On the side of a robot's wrist an opening gives access to a pair of greased mitre gears and to the motor leads that turn beside them. Close it.

- Housing: a flat round face of 110 diameter with an 80 H7 bore; aluminium, can be tapped, but toward the forearm two bores run from 9 below the face: a shaft's, 24 wide, on the middle line, and the leads', 13 wide, 31 to one side of it
- The leads bend through a quarter turn about 10 inside the face and need free space above them
- No pressure inside, but grease must stay in, and spatter and grinding dust out
- The wrist dips into chassis corners, so nothing should catch on seams or clamps
- A fitter opens it to renew the leads, which wear
- Removed and refitted, it must sit centred without adjustment
- 100 a year

A round face with an H7 bore suits a turned lid. It is made from 6061-T6, drilled on the mill, tumbled and painted on the outside only. Spigot and underside are masked, as a coat of paint would more than fill the spigot's play in the bore.

A spigot of 79.98 diameter enters the bore by 2 and centres the lid each time. With the flat rim it makes a labyrinth, which is enough for grease without pressure. The spigot is hollow, and its 74 recess goes 4 deep into the lid, so the leads gain 4 of height.

The rim is 108, 1 inside the housing's edge all round, and bevelled from 5 up to 8 high, so it slides past a clamp. The centre rises in two shallow steps to 13.

Four M4 screws on a 94 circle land in the middle of the housing's rim. They are turned 25 degrees from the forearm's line, so that their threads miss the two bores under the face. Their heads lie flush in 8 counterbores, 4 deep, over 4 of metal.

The model, in CadQuery:

```python
"""Wrist cover."""

import cadquery as cq

CLEAR = 4.5  # ISO 273, medium
SLIP = 0.02  # taken off a spigot
# corners (diameter, z)
WRIST_COVER = [(79, -2), (80 - SLIP, -1.5), (80 - SLIP, 0), (108, 0), (108, 5), (102, 8), (66, 8), (62, 11), (32, 11), (30, 13), (0, 13), (0, 4), (74, 4), (74, -2)]

result = (
    cq.Workplane("XZ")
    .polyline([(d / 2, z) for d, z in WRIST_COVER])
    .close()
    .revolve(360, (0, 0), (0, 1))
    # screw holes with seats for the heads
    .copyWorkplane(cq.Workplane("XY", origin=(0, 0, 8)))
    .polarArray(94 / 2, 25, 360, 4)
    .cboreHole(CLEAR, 8, 4)
)
```
